A small panel in the side of a floor robot carries the power switch and the socket for the charging adapter.

Datum: the middle of the opening, with heights from the floor.
- Two upright posts on the chassis have facing grooves, 2.2 mm wide and 40 mm apart from bottom to bottom. The posts' inner faces are 36 mm apart. The grooves begin at height 26 and are open above.
- The top shell comes down last; its edge is at height 43.3, just above the posts. The edge's inner face is 1.4 mm outside the grooves at the middle, and 0.4 mm at the posts.
- Rocker switch: snaps into a panel 2 mm thick; body 13.2 x 8.2, flange 15 x 10.5.
- Charging socket: M8 thread, 10 mm flange, and a nut 13 mm across flats behind.
- Plugging in pushes with up to 20 N. The socket carries 19 V.
- 60,000 a year.

Grooves that are open above suggest a plate that drops in and needs no screws. It is 39.7 mm wide, 17 mm high and 2 mm thick, which is also what the switch's snaps need. A lip along its top stands out 2.4 mm, so that the shell's edge comes down over it and keeps the plate in.

Switch and socket sit side by side, at 8.5 mm to one side of the middle and 9 mm to the other. The nut's corners then clear the switch's body by 3.4 mm and the post by 1.5 mm.

The weakest section is at the socket's 8.2 mm hole, where 8.8 mm of height remains. A push of 20 N bends it with about 158 N mm. Over 8.8 x 2² / 6 = 5.9 mm³ that is 27 MPa, about half of what PC-ABS bears. I choose a V0 grade because the plate holds live contacts. It is gated on the inner face, where the mark is hidden.

The part in CadQuery (millimetres):

```python
"""Socket plate. x runs along it from the middle of the opening, y up from height 33, and z outward from its outer face."""

import cadquery as cq

WALL = 2
SKIRT_Z = 22
SOCKET_W = 44
SOCKET_Z = 33
SOCKET_TOP = 43
ROCKER_AT = -8.5
JACK_AT = 9

half, top = SOCKET_W / 2 - 2.15, SOCKET_TOP - SOCKET_Z
bottom = SKIRT_Z + 4 - SOCKET_Z

panel = cq.Workplane("XY", origin=(0, (bottom + top) / 2, 0)).rect(2 * half, top - bottom).extrude(-WALL)

# the top shell holds the lip down
lip = cq.Workplane("XY", origin=(0, top - 1.6 / 2, 0)).rect(2 * (half - 2), 1.6).extrude(2.4, taper=2)
panel = panel.union(lip)

# a 15 x 10.5 rocker switch; the M8 thread of a 5.5 x 2.1 socket
rocker = cq.Workplane("XY").moveTo(ROCKER_AT, 0).rect(2 * 6.8, 2 * 4.25).extrude(-WALL)
jack = cq.Workplane("XY").moveTo(JACK_AT, 0).circle(8.2 / 2).extrude(-WALL)
panel = panel.cut(rocker).cut(jack)

result = panel
```
